Each end of a slider on a strip-sealed axis needs a cap that holds a roller over the strip and keeps chips from the opening; two per robot make 400 a year. Measured from the slider's middle, the centre line and the mounting face, the cap sits against a cover's end face at 28 mm, which is 45 mm wide and reaches from 39.7 to 51.5 mm up, with two M2 threads at ±8.5 and 47 up, and it carries a roller 4 mm across and 25.2 long on a 34 mm pin of 2 mm, 38 mm out and 41.5 up. The strip, 25 mm wide, lies 39 mm up, clamps and screw heads at its ends rise to 42 mm and the cap may pass over them, and at the end of travel a housing wall stands 51.5 mm from the middle, less 1.6 mm when a bumper gives.

The cap tapers in two directions and is hollow underneath, which would take several milling set-ups. At 400 a year a mould is hard to pay back, so it is printed in PA12.

It is 17 mm long and ends 45 mm from the middle, so 4.9 mm stays free with the bumper pressed in. It narrows from 44.4 to 32 mm, and its top falls slightly towards the tip.

The hollow is 26 mm wide, which gives the roller 0.4 mm at each end. At the tip the opening reaches 42.5 mm up and clears the clamp screws by 0.5 mm.

Printed holes come out small, so both pin eyes are reamed to 2 mm H7 by hand. The M2 heads sink 9 mm into the tip and leave 8 mm of plastic under them. Between their counterbores and the hollow the wall is only 0.85 mm.

CAD program (CadQuery, mm):

```python
"""Z end cap."""

import cadquery as cq

CLEAR = {2: 2.4, 2.5: 2.9, 3: 3.4, 4: 4.5, 5: 5.5}  # ISO 273 medium holes
STRIP_T = 0.1  # full hard with rounded edges, which endures 550 MPa: a pass bends it from +375 to -140 MPa
CLAMP_ROOM = 3.5
SKIRT = 1.5
CAP_GRIP = 8
PIN_D = 2
ROLLER_D = 4
ROLLER_PLAY = 0.4
SIDES = (-1, 1)

top, pads = 39, 52
strip = 25
slider, middle, cap_tip, cap_drop, cap_bevel = 90, 56, 32, 1.2, 2.8
pad_w, tool = 7, (23, 17.5)
rise, lay_x = 5, 38

throat = strip + 1
table_w = 2 * tool[1] + pad_w
cover_w, cover_low, cover_top = table_w + 2 * SKIRT, top + 0.7, pads - 0.5
ceiling = top + rise + 0.8
lay_z = top + STRIP_T + ROLLER_PLAY + ROLLER_D / 2

root, tip, wide, slim = middle / 2, slider / 2, cover_w / 2 - 0.3, cap_tip / 2
high, length = cover_top - cover_low, tip - root

p = (
    cq.Workplane("XY", origin=(0, 0, cover_low))
    .moveTo(root, wide)
    .radiusArc((tip, slim), slider)
    .lineTo(tip, -slim)
    .radiusArc((root, -wide), slider)
    .close()
    .extrude(high)
    .edges("|Z and >X")
    .fillet(3)
)

slope = (
    cq.Workplane("XZ")
    .polyline([
        (root, cover_top - 0.5),
        (tip, cover_top - cap_drop),
        (tip, cover_top + 1),
        (root, cover_top + 1),
    ])
    .close()
    .extrude(cover_w, both=True)
)
p = p.cut(slope).faces(">Z").edges("not <X").fillet(1)

flank = cq.Workplane("XY").moveTo(root, wide).radiusArc((tip, slim), slider)
centre = flank.val().arcCenter()
for s in SIDES:
    bevel = cq.Solid.makeCone(
        slider - cap_bevel + high, slider - cap_bevel, high,
        pnt=cq.Vector(centre.x, s * centre.y, cover_low),
    )
    p = p.intersect(cq.Workplane(obj=bevel))

floor = cq.Workplane("XY", origin=(root, 0, cover_low))
p = p.cut(floor.box(length - 2, throat, lay_z + ROLLER_D / 2 + 0.5 - cover_low, centered=(False, True, False)))
p = p.cut(floor.box(length, throat, top + CLAMP_ROOM - cover_low, centered=(False, True, False)))

# both eyes print small, and are sized last with a hand reamer, H7
p = p.cut(cq.Workplane("XZ").center(lay_x, lay_z).circle(PIN_D / 2).extrude(wide, both=True))

p = (
    p.copyWorkplane(cq.Workplane("YZ", origin=(tip, 0, 0)))
    .pushPoints([(s * (strip / 2 - 4), ceiling + 2.2) for s in SIDES])
    .cboreHole(CLEAR[2], 4.3, length - CAP_GRIP, length)
)

result = p
```
